- One pin design serves two pivots of a weight bench. Positions are from the pin's mid-length, the same on both sides.
- Backrest hinge: a fixed sleeve, bore 16 mm, reaches to 72 mm. Outside it turn a seat arm (73.5 to 78.5 mm) and a back arm (80 to 88 mm), in PTFE-lined bushes of 16 mm bore. Each back arm pushes with 6.5 kN.
- Strut pivot: fixed tubes, bore 16 mm, from 56 to 88.5 mm. Between them turns a sleeve with the same bushes, centred at 50.5 mm, each loaded with 7.4 kN.
- An M12 washer (2.5 mm) and lock nut (14.4 mm) close each end, and must leave the arms 0.5 mm of side play.
- Slow swinging, indoors.
- 4,000 a year.

The bores fix the diameter, so the load decides the steel. The hinge is the harder pivot: each back arm pushes 12 mm outside the sleeve. If the sleeve bears on its last 16 mm, the moment is 6.5 kN × 20 = 130 Nm, or about 330 MPa. That is too much for mild steel, so I take 42CrMo4 bar, bought quenched and tempered, with a yield of at least 650 MPa.

The body is ground to 15.95 mm, because lined bushes need a smooth journal and the pin must still slide through the 16 mm bores. It is 177 mm long between shoulders. The nuts clamp on those shoulders, 88.5 mm out, so tightening them cannot pinch the arms.

The M12 ends are 19 mm long, enough for washer and nut with 2 mm to spare. A 1.5 mm plain land centres the washer, and a 3 mm relief behind it gives the thread a clean run-out. Chamfers lead the pin through the bushes. It is turned, ground and zinc plated.

The model, in OpenSCAD:

```openscad
// Hinge pin.

$fn = 96;

RAIL = [50, 20];
SIDE_PLAY = 0.5;
HINGE_D = 15.95;
HINGE_THREAD = 12;
HINGE_THREAD_L = 19;
HINGE_LAND = 1.5;  // the land centres the washer
HINGE_RELIEF = [9.4, 3];
HINGE_LEAD = 0.5;
RAIL_X = 70;
BACK_ARM_T = 8;

RAIL_OUT = RAIL_X + RAIL[1] / 2;
HINGE_X = RAIL_OUT + BACK_ARM_T + SIDE_PLAY;  // the hinge pin's shoulders

eps = 0.01;

module ring(outside, bore, length, z) {
    translate([0, 0, z])
        difference() {
            cylinder(d = outside, h = length);
            translate([0, 0, -eps])
                cylinder(d = bore, h = length + 2 * eps);
        }
}

// a rod centred on the origin, chamfered at both ends
module rod(d, half_length, chamfer) {
    r = d / 2;
    rotate_extrude()
        polygon([
            [0, -half_length],
            [r - chamfer, -half_length],
            [r, -half_length + chamfer],
            [r, half_length - chamfer],
            [r - chamfer, half_length],
            [0, half_length]
        ]);
}

module thread() {
    rod(HINGE_THREAD, HINGE_X + HINGE_THREAD_L, 1);
}

module relief() {
    ring(HINGE_D, HINGE_RELIEF[0], HINGE_RELIEF[1], HINGE_X + HINGE_LAND);
}

module pin() {
    difference() {
        union() {
            rod(HINGE_D, HINGE_X, HINGE_LEAD);
            thread();
        }
        relief();
        mirror([0, 0, 1]) relief();
    }
}

pin();
```
